The pod holds a lift motor and its speed controller ahead of a drone's front port wing. Sixty a year.

Datum: the middle of the motor plate's lower face; x outboard, y aft, z up.

- Motor: 88 mm across, hanging 44 mm down, axis leaning 3 degrees outward. Its plate is 76 mm across and 3 mm thick, with four 2.9 mm tapping screws on a 64 mm circle. Four M4 screws on a 35 mm circle enter the motor from above.
- Wing: the leading edge is at y 132, z 42; the surface comes as a file. Two M4 screws go up into it at x ±14, y 191, z 27. Leads come out of a 36 × 34 mm window at y 157.
- Controller: 32 × 66 × 17 mm, two screws 48 mm apart, finned face in the rotor's wash.
- The propeller's hub begins at z -44; under the pod its blades rise to z -37.

Peak thrust is 185 N upward. Outdoors, -20 to 45 °C, rain.

Thrust tries to lever the pod off the wing. About the leading edge it makes 185 × 0.132 = 24 N m, and the screws sit 59 mm behind that edge, so each could see about 200 N if the glue gave nothing. The pod is therefore both bonded and screwed, through a saddle that fits the wing's surface with 0.1 mm for glue. Each screw head has a 3 mm seat.

A streamlined shell with a well, bosses and saddle in one piece is a job for sintered PA12, painted. The outer wall is 1.2 mm. The upper part of the motor sits in a 93 mm well, 2.5 mm clear all round, under a 3 mm deck that takes the plate. Two 1.5 mm webs run aft from the well and stiffen the shell toward the wing.

Four 11 mm tubes through the top give the key its way to the motor's screws. The controller lies in an open pocket behind the motor, fins down. Under the wing, where the shell would thin to a feather edge, it ends in a step. Over the wing's nose it still runs out to a feather edge, which is filled and sanded before painting.

The part in FreeCAD (millimetres):

```python
"""Front port pod, drawn at its place on the aircraft: the brief's datum is at x 640, y 95, z 230."""

import math

import FreeCAD as App
import Part
from FreeCAD import Vector

WALL, THIN_WALL = 1.5, 1.2  # sintered nylon
PLATE = 3.04  # aluminium sheet
BOND = 0.1  # glue line on formed shells
CLEAR_M4 = 4.5
PILOT = 2.3
HEAD_BORE = 8.5  # takes an M4 head
CAMBER = 0.16  # of the thickness
EDGE = 0.9  # half the trailing edge
FOIL = [1 - math.cos(math.pi * k / 32) for k in range(16)] + [1]  # shares of the chord
POD_X, CANT = 640, 3
POD_SCREWS = 28
POD_SEAT = 3
MOTOR_CIRCLE = 35
ACCESS_HOLE = 11
WELL_D, MOTOR_DECK, POD_WEB_X = 93, 3, 24
MOTOR_PLATE_CIRCLE = 64
ESC = (32, 66, 17)
ESC_EARS = 48

# The half wing in its own frame: x along the span, y aft from the joiner, z up from the chord plane.
JOINER_Y, CHORD_Z, INCIDENCE = 290, 268, 3.5
ROOT = (230, -104, 254, 38)  # x, leading edge, chord, thickness
TIP = (1330, 6, 128, 19)
MOTOR_Y, MOTOR_Z = 95, 230  # the motor's base
POD = (  # y from the motor, half width, bottom, chine, top
    (-101, 2, 217, 218, 219), (-97, 11, 213, 218, 224), (-85, 24, 210, 220, 232), (-55, 41, 208, 226, 244),
    (0, 54, 210, 237, 258), (60, 58, 221, 250, 272), (130, 59, 240, 264, 285), (175, 54, 249, 267, 284),
    (215, 38, 256, 267, 277), (240, 8, 264, 267, 270))
ESC_Y, ESC_Z, ESC_TILT = 88, 237, 15  # y from the motor, z, tilt
LEAD_WINDOW = (-38, 36, 34)  # in the lower skin, over the pod: y, width, length
ANCHOR_Y = -3  # of the pod's two screws
LIP_Y = 10  # the pod ends here with a step on the wing instead of a feather edge

WING_PLACE = App.Placement(Vector(0, JOINER_Y, CHORD_Z), App.Rotation(Vector(1, 0, 0), -INCIDENCE))
MOTOR_PLACE = App.Placement(Vector(POD_X, MOTOR_Y, MOTOR_Z), App.Rotation(Vector(0, 1, 0), CANT))
# The middle of the speed controller; its +Y end takes the power leads.
ESC_PLACE = App.Placement(Vector(POD_X, MOTOR_Y + ESC_Y, ESC_Z), App.Rotation(Vector(1, 0, 0), ESC_TILT))


def wing_at(x):
    """Leading edge, chord and thickness at x."""
    t = (x - ROOT[0]) / (TIP[0] - ROOT[0])
    return tuple(a + (b - a) * t for a, b in zip(ROOT[1:], TIP[1:]))


def height(x, y, side):
    """z of the upper (1) or lower (-1) surface."""
    lead, chord, thick = wing_at(x)
    return foil_z((y - lead) / chord, thick, side)


def between(rows, at):
    """The row at a station, on curves that pass through the given rows and never overshoot them."""
    steps = [b[0] - a[0] for a, b in zip(rows, rows[1:])]
    rates = [[(v - u) / h for u, v in zip(a, b)] for a, b, h in zip(rows, rows[1:], steps)]
    slopes = [rates[0]]
    for a, b in zip(rates, rates[1:]):
        slopes.append([2 * p * q / (p + q) if p * q > 0 else 0 for p, q in zip(a, b)])
    slopes.append(rates[-1])
    k = min(max(sum(r[0] <= at for r in rows) - 1, 0), len(steps) - 1)
    t, h = (at - rows[k][0]) / steps[k], steps[k]
    return [(1 + 2 * t) * (1 - t) ** 2 * a + t * (1 - t) ** 2 * h * p + t * t * (3 - 2 * t) * b + t * t * (t - 1) * h * q
            for a, b, p, q in zip(rows[k], rows[k + 1], slopes[k], slopes[k + 1])]


def curve(points, ends=None):
    """A spline with one step of its parameter from point to point."""
    spline = Part.BSplineCurve()
    knots = [float(k) for k in range(len(points))]
    if ends is None:
        spline.interpolate(Points=points, Parameters=knots)
        return spline.toShape()

    # the end tangents are as long as the chords beside them
    last = len(points) - 1
    start = ends[0] * (points[1] - points[0]).Length
    finish = ends[1] * (points[last] - points[last - 1]).Length

    # tangents at the points, for an even curvature through each of them
    shares, sums = [0.0], [start]
    for i in range(1, last):
        share = 1 / (4 - shares[-1])
        sums.append(((points[i + 1] - points[i - 1]) * 3 - sums[-1]) * share)
        shares.append(share)
    tangents = [finish]
    for i in range(last - 1, -1, -1):
        tangents.append(sums[i] - tangents[-1] * shares[i])
    tangents = tangents[::-1]

    poles = [points[0], points[0] + start * (1 / 3)]
    for i in range(1, last):
        poles.append(points[i] * 2 - points[i + 1] + (tangents[i] * 2 + tangents[i + 1]) * (1 / 3))
    poles += [points[last] - finish * (1 / 3), points[last]]
    spline.buildFromPolesMultsKnots(poles, [4] + [1] * (last - 1) + [4], knots, False, 3)
    return spline.toShape()


def quarter(half, high, full, count=8):
    """Evenly spaced points (across, up) from a section's widest place to its crown."""
    fine, points = [], [(half, 0)]
    for k in range(201):
        rise, out = math.sin(k * math.pi / 400) ** (2 / full), math.sin((200 - k) * math.pi / 400) ** (2 / full)
        fine.append(Vector(half * out, high * rise, 0))
    run = [0.0]
    for a, b in zip(fine, fine[1:]):
        run.append(run[-1] + (b - a).Length)
    for k in range(1, count):
        s = run[-1] * k / count
        i = sum(r <= s for r in run) - 1
        p = fine[i] + (fine[i + 1] - fine[i]) * ((s - run[i]) / (run[i + 1] - run[i]))
        points.append((p.x, p.y))
    return points + [(0, high)]


def arches(y, half, low, chine, top, full_up, full_down):
    """A section across y: one arch above the chine and one below it."""
    edges = []
    for high, full in ((top - chine, full_up), (low - chine, full_down)):
        side, way = quarter(half, abs(high), full), math.copysign(1, high)
        points = [Vector(POD_X + x, MOTOR_Y + y, chine + way * z) for x, z in side]
        points += [Vector(POD_X - x, MOTOR_Y + y, chine + way * z) for x, z in side[-2::-1]]
        edges.append(curve(points, (Vector(0, 0, way), Vector(0, 0, -way))))
    return Part.Wire(edges)


def inside(y, wall):
    """The row (y, half width, bottom, chine, top) of the room inside a wall."""
    here, on = between(POD, y)[1:], between(POD, y + 0.01)[1:]
    slopes = [(b - a) / 0.01 for a, b in zip(here, on)]
    shift = wall * math.sin(math.atan(slopes[0]))
    for k, way in ((0, -1), (1, 1), (3, -1)):
        here[k] += slopes[k] * shift + way * wall * math.hypot(1, slopes[k])
    return [y + shift] + here


def pod_body(wall=0.0):
    """The pod at its place on the port wing, or the room inside it."""
    first, last = POD[0][0] + 12 * bool(wall), POD[-1][0] - 25 * bool(wall)
    stations = [first + (last - first) * (1 - math.cos(math.pi * k / 22)) / 2 for k in range(23)]
    sections = [arches(*inside(y, wall), 2.6, 2.1) for y in stations]
    return Part.makeLoft(sections, True, False, False, 8)


def foil_z(t, thick, side):
    """Height of the upper (1) or lower (-1) surface at the share t of the chord: a NACA four-digit section."""
    half = 5 * thick * (0.2969 * math.sqrt(t) - 0.126 * t - 0.3516 * t ** 2 + 0.2843 * t ** 3 - 0.1036 * t ** 4)
    return CAMBER * thick * 4 * t * (1 - t) + side * (half + EDGE * t)


def foil_side(x, lead, chord, thick, side, wall, last):
    """Points from the nose aft on one surface, or on a wall's inside."""
    points = [Vector(x, lead + wall, 0)]
    for t in (share * last for share in FOIL[1:]):
        slope = (foil_z(t + 1e-5, thick, side) - foil_z(t, thick, side)) / (1e-5 * chord)
        outward = Vector(0, -slope, 1) * (side / math.hypot(1, slope))
        points.append(Vector(x, lead + t * chord, foil_z(t, thick, side)) - outward * wall)
    return points


def foil(x, lead, chord, thick, wall):
    """An aerofoil across x; a negative wall lies outside it."""
    last = 1 - wall / chord
    upper, lower = (foil_side(x, lead, chord, thick, side, wall, last) for side in (1, -1))
    return Part.Wire([curve(upper[::-1] + lower[1:]), Part.LineSegment(lower[-1], upper[-1]).toShape()])


def wing_body(x0, x1, wall):
    body = Part.makeLoft([foil(x, *wing_at(x), wall) for x in (x0, x1)], True, True)
    return body.transformed(WING_PLACE.toMatrix())


def ring(circle, start=45):
    return [(circle / 2 * math.cos(a), circle / 2 * math.sin(a)) for a in (math.radians(start + 90 * k) for k in range(4))]


def placed(place, shapes):
    return [s.transformed(place.toMatrix()) for s in shapes]


def unified(shape):
    """The shape with neighbouring faces on the same surface joined into one."""
    joiner = Part.ShapeUpgrade.UnifySameDomain(shape)
    joiner.build()
    return joiner.shape()


def pod_screws():
    """Where the pod's screws meet the lower skin's outside, in the wing's frame."""
    return [(x, ANCHOR_Y, height(x, ANCHOR_Y, -1)) for x in (POD_X - POD_SCREWS / 2, POD_X + POD_SCREWS / 2)]


def pod_fittings():
    """What stands inside a pod: the motor's well and deck, tubes for the key, two webs, and bosses for the screws."""
    well = Part.makeCylinder(WELL_D / 2 + WALL, 60, Vector(0, 0, PLATE + MOTOR_DECK - 60))
    tubes = [Part.makeCylinder(ACCESS_HOLE / 2 + WALL, 60, Vector(x, y, 0)) for x, y in ring(MOTOR_CIRCLE)]
    bosses = [Part.makeCylinder(3.5, 60, Vector(x, y, 0)) for x, y in ring(MOTOR_PLATE_CIRCLE)]
    webs = [Part.makeBox(WALL, 150, 140, Vector(POD_X + side * POD_WEB_X - WALL / 2, MOTOR_Y + 95 - 75, MOTOR_Z - 70))
            for side in (1, -1)]
    ears = [Part.makeCylinder(4, 70, Vector(x, 0, 0)) for x in (ESC_EARS / 2, -ESC_EARS / 2)]
    anchor = Part.makeBox(POD_SCREWS + 16, 16, 80, Vector(POD_X - POD_SCREWS / 2 - 8, ANCHOR_Y - 8, -40))

    fittings = well.transformed(MOTOR_PLACE.toMatrix())
    for shapes in (placed(MOTOR_PLACE, tubes), placed(MOTOR_PLACE, bosses), webs,
                   placed(ESC_PLACE, ears), placed(WING_PLACE, [anchor])):
        fittings = unified(fittings.multiFuse(shapes))
    return fittings


def make_pod():
    """A port pod with the saddle that is bonded and screwed to the wing."""
    room = pod_body(THIN_WALL).cut(wing_body(POD_X - 80, POD_X + 80, -BOND - WALL)).cut(pod_fittings())
    pod = unified(pod_body().cut(wing_body(POD_X - 80, POD_X + 80, -BOND)))
    pod = unified(pod.cut([s for s in room.Solids if s.Volume > 2000]))

    lip = Part.makeBox(140, 100, 40, Vector(POD_X - 70, LIP_Y, -40))
    pod = unified(pod.cut(placed(WING_PLACE, [lip])))

    motor = [Part.makeCylinder(WELL_D / 2, 60, Vector(0, 0, PLATE - 60))]
    motor += [Part.makeCylinder(ACCESS_HOLE / 2, 120, Vector(x, y, PLATE - 60)) for x, y in ring(MOTOR_CIRCLE)]
    motor += [Part.makeCylinder(PILOT / 2, 16, Vector(x, y, PLATE - 8)) for x, y in ring(MOTOR_PLATE_CIRCLE)]
    motor.append(Part.makeBox(24, 24, 30, Vector(-12, WELL_D / 2 - 12, PLATE - 1 - 30)))  # for the phase leads
    pod = unified(pod.cut(placed(MOTOR_PLACE, motor)))

    width, length = ESC[0] + 1, ESC[1] + 1
    esc = [Part.makeBox(width, length, 50, Vector(-width / 2, -length / 2, ESC[2] / 2 + 1 - 50))]
    for x in (ESC_EARS / 2, -ESC_EARS / 2):
        esc.append(Part.makeBox(17, 11, 40, Vector(x - 8.5, -5.5, -40)))
        esc.append(Part.makeCylinder(PILOT / 2, 18, Vector(x, 0, -9)))
    pod = unified(pod.cut(placed(ESC_PLACE, esc)))

    screws = []
    for x, y, z in pod_screws():
        screws.append(Part.makeCylinder(HEAD_BORE / 2, 20, Vector(x, y, z - POD_SEAT - 20)))
        screws.append(Part.makeCylinder(CLEAR_M4 / 2, 12, Vector(x, y, z - POD_SEAT - 6)))
    pod = unified(pod.cut(placed(WING_PLACE, screws)))

    y, width, length = LEAD_WINDOW
    depth = 4 - height(POD_X, y, -1)
    window = Part.makeBox(width, length, depth, Vector(POD_X - width / 2, y - length / 2, -depth))
    window = window.makeFillet(6, [e for e in window.Edges if e.BoundBox.ZLength > depth / 2])
    return unified(pod.cut(placed(WING_PLACE, [window])))


result = make_pod()
Part.show(result)
```
